Needed: the small pulley on the motor of a belt-driven shaker, 2,000 a year. Depths run down from the motor's face.

- Motor shaft: 4 mm, ends at 18 mm, with a flat 0.5 mm deep from 2 to 18 mm. Motor rating: 6 W, at most 5,000 rpm.
- The driven pulley is 60 mm across and must reach 1,400 rpm with some speed in hand.
- Flat rubber belt, 5 mm wide and 0.6 mm thick, centred at 15.5 mm. It has to track without guides.
- A bracket covers the face down to 1.5 mm; its screw heads reach 3.2 mm but stay 9.6 mm from the axis.
- From 4.1 to 10.5 mm a rotating weight comes within 21.5 mm of the axis.
- A cover plate lies at 22 mm.
- The fitter secures it from the side with a hex key.

The ratio sets the diameter. At 18 mm it is 60.6 / 18.6 = 3.26, so 1,400 rpm needs 4,560 from the motor, 9% below its limit.

The pulley is turned from aluminium bar, with bore and crown in one chucking so that the belt runs true. Its rim is 10 mm wide, twice the belt, and 0.3 mm higher on the radius in the middle than at the edges. That crown centres the belt.

The belt runs between 13 and 18 mm depth, so the shaft backs its whole width. The hub is 12 mm across and reaches up to 2.5 mm, 1 mm below the bracket and inside its screw heads. Its 4 mm wall holds an M3 set screw, 7.3 mm below the motor's face, which presses on the shaft's flat. At full power it passes 6 / 478 = 0.013 N m, or 13 N mm.

The part in OpenSCAD (millimetres):

```openscad
// Motor pulley. z runs up, and the motor's face lies at z = 27.

$fn = 96;

PULLEY_Z = 6.5;
PULLEY_W = 10;
CROWN = 0.3;
HUB_TOP = 24.5;
LOWER_Z = PULLEY_Z + PULLEY_W;
LOWER_T = 6.35;
SET_Z = LOWER_Z + LOWER_T / 2;
MOTOR_SHAFT_D = 4;
PINION_D = 18;
PINION_HUB_D = 12;
BELT_Z = PULLEY_Z + PULLEY_W / 2;
d = PINION_D;
inner = [[MOTOR_SHAFT_D / 2, PULLEY_Z], [MOTOR_SHAFT_D / 2, HUB_TOP]];
outer = [[PINION_HUB_D / 2, HUB_TOP], [PINION_HUB_D / 2, PULLEY_Z + PULLEY_W]];
hole = 3;

// Crowned rim, an arc from the top edge down to the foot
crown_r = (pow(PULLEY_W / 2, 2) + pow(CROWN, 2)) / (2 * CROWN);
crown_a = asin(PULLEY_W / 2 / crown_r);
crown_steps = 16;
rim = [
    for (i = [0 : crown_steps])
        let (a = crown_a * (1 - 2 * i / crown_steps))
        [d / 2 - crown_r + crown_r * cos(a), BELT_Z + crown_r * sin(a)]
];

module pulley() {
    difference() {
        rotate_extrude()
            polygon(concat(inner, outer, rim));

        // Set screw hole, through one side of the hub
        translate([0, 0, SET_Z])
            rotate([0, 90, 0])
                cylinder(h = d, r = hole / 2);
    }
}

pulley();
```
